A moving simulator cabin stands on three pairs of legs. Each pair is tied to the hall's concrete through one plate.

Datum: middle of the top face, y toward the machine's centre.

- Two joint feet, 220 mm square, centred at x ±170, y −10. Each takes four M16 screws at (±85, ±85) and two 12 mm dowels at (−50, −95) and (50, 95) from its own centre. The dowels reach 20 mm into the plate, the screws 30 mm.
- Junction box at (0, −350): four M6 at (±120, ±55) from there. Earth screw M8 at (110, −355).
- Supply box: two M8 at (±120, 340).
- Bonded M24 anchors, each good for 20 kN of pull.
- Worst load: 76 kN of pull along one leg, at 30° to 65° over the floor, through a joint 215 mm above the concrete.
- Dry hall; 6 a year.

The plate has to spread one leg's pull over enough anchors and hold both feet in exact places. I use S355, 1,200 × 900 × 40 mm, flame-cut and then drilled, tapped and reamed in a jig.

Twelve 26 mm anchor holes stand round the rim, clear of the feet. Taking worst angles together, uplift is 76 × sin 65° = 69 kN. A rigid plate would share it among all twelve, but 40 mm of steel bends over the 400 mm from foot to anchor. So I count a quarter of it, 17 kN, on each of the two anchors straight ahead of the pulling foot and behind it, at y ±390. Tipping, from the joint's height, is 76 × cos 30° × 0.215 m = 14 kN m. Over the 0.78 m between those two rows that is 18 kN, and half of it, 9 kN, falls on one of the two. That makes 26 kN against 20: the anchors as specified are too weak. Before the plates are set, the M24 anchors must be bonded deeper, for 30 kN of pull each; the plate's holes stay as they are.

At 40 mm the M16 threads run right through, longer than the 30 mm the screws need, and the dowel holes are reamed through. The box threads are blind: M6 14 mm deep, M8 22 mm. The plate weighs about 340 kg. Corners have a 30 mm radius, and the outline is broken by 0.3 mm.

The part in CadQuery (millimetres):

```python
"""Floor plate. The origin is the middle of its underside; the brief's datum, the top face, is at z = 40."""

import cadquery as cq

PITCH = {6: 1, 8: 1.25}
RUN_OUT = 4
EDGE_BREAK = 0.3
LOW_R, LOW_GAP = 2790, 170  # lower joints: from the middle, and to each side of their station
PLATE_W, PLATE_L, PLATE_T, PLATE_CORNER, PLATE_R = 1200, 900, 40, 30, 2780
ANCHOR_HOLE = 26  # M24 anchors
ANCHORS = [(x, y) for x in (-530, -180, 180, 530) for y in (-390, 390)] + [(x, y) for x in (-530, 530) for y in (-130, 130)]
FOOT_BOLTS, FOOT_BOLT_D = [(x, y) for x in (-85, 85) for y in (-85, 85)], 16
FOOT_DOWELS, DOWEL_D = [(-50, -95), (50, 95)], 12  # the first locates the foot in a reamed hole; the second clocks it in a slot that points at the first
FEET = [(side * LOW_GAP, PLATE_R - LOW_R) for side in (1, -1)]
BOX_Y = -350
BOX_BOLTS = [(u * 120, v * 55) for u in (1, -1) for v in (1, -1)]
BOX_EARTH = (110, -5)
SUPPLY_BOX, SUPPLY_Y, UNIT_SCREW = (200, 120, 100), 340, 20  # on the first station, and how far a unit's two screws stand beside it


def tapped_hole(d, deep):
    """What drill and tap take away below the origin, drill point included; the drill runs RUN_OUT pitches past the thread."""
    core = round(d - PITCH[d] + 0.01, 1)
    drilled = deep + RUN_OUT * PITCH[d]
    return (
        cq.Workplane("XZ")
        .polyline([
            (0, 0),
            (d / 2, 0),
            (d / 2, -deep),
            (core / 2, -deep),
            (core / 2, -drilled),
            (0, -drilled - 0.3 * core),
        ])
        .close()
        .revolve(360, (0, 0, 0), (0, 1, 0))
        .val()
    )


def drill_through(body, points, d):
    return body.faces(">Z").workplane(origin=(0, 0, PLATE_T)).pushPoints(points).hole(d)


def drill_tapped(body, points, d, deep):
    tool = tapped_hole(d, deep)
    return (
        body.faces(">Z").workplane(origin=(0, 0, PLATE_T))
        .pushPoints(points)
        .eachpoint(lambda loc: tool.moved(loc), useLocalCoordinates=True, combine="cut")
    )


plate = (
    cq.Workplane("XY")
    .rect(PLATE_W, PLATE_L)
    .extrude(PLATE_T)
    .edges("|Z")
    .fillet(PLATE_CORNER)
    .faces("|Z")
    .edges()
    .chamfer(EDGE_BREAK)
)

plate = drill_through(plate, ANCHORS, ANCHOR_HOLE)
plate = drill_through(plate, [(u + x, v + y) for u, v in FEET for x, y in FOOT_BOLTS], FOOT_BOLT_D)
plate = drill_through(plate, [(u + x, v + y) for u, v in FEET for x, y in FOOT_DOWELS], DOWEL_D)
plate = drill_tapped(plate, [(x, y + BOX_Y) for x, y in BOX_BOLTS], 6, 14)
plate = drill_tapped(
    plate,
    [(BOX_EARTH[0], BOX_EARTH[1] + BOX_Y), *((s * (SUPPLY_BOX[0] / 2 + UNIT_SCREW), SUPPLY_Y) for s in (1, -1))],
    8,
    22,
)

result = plate
```
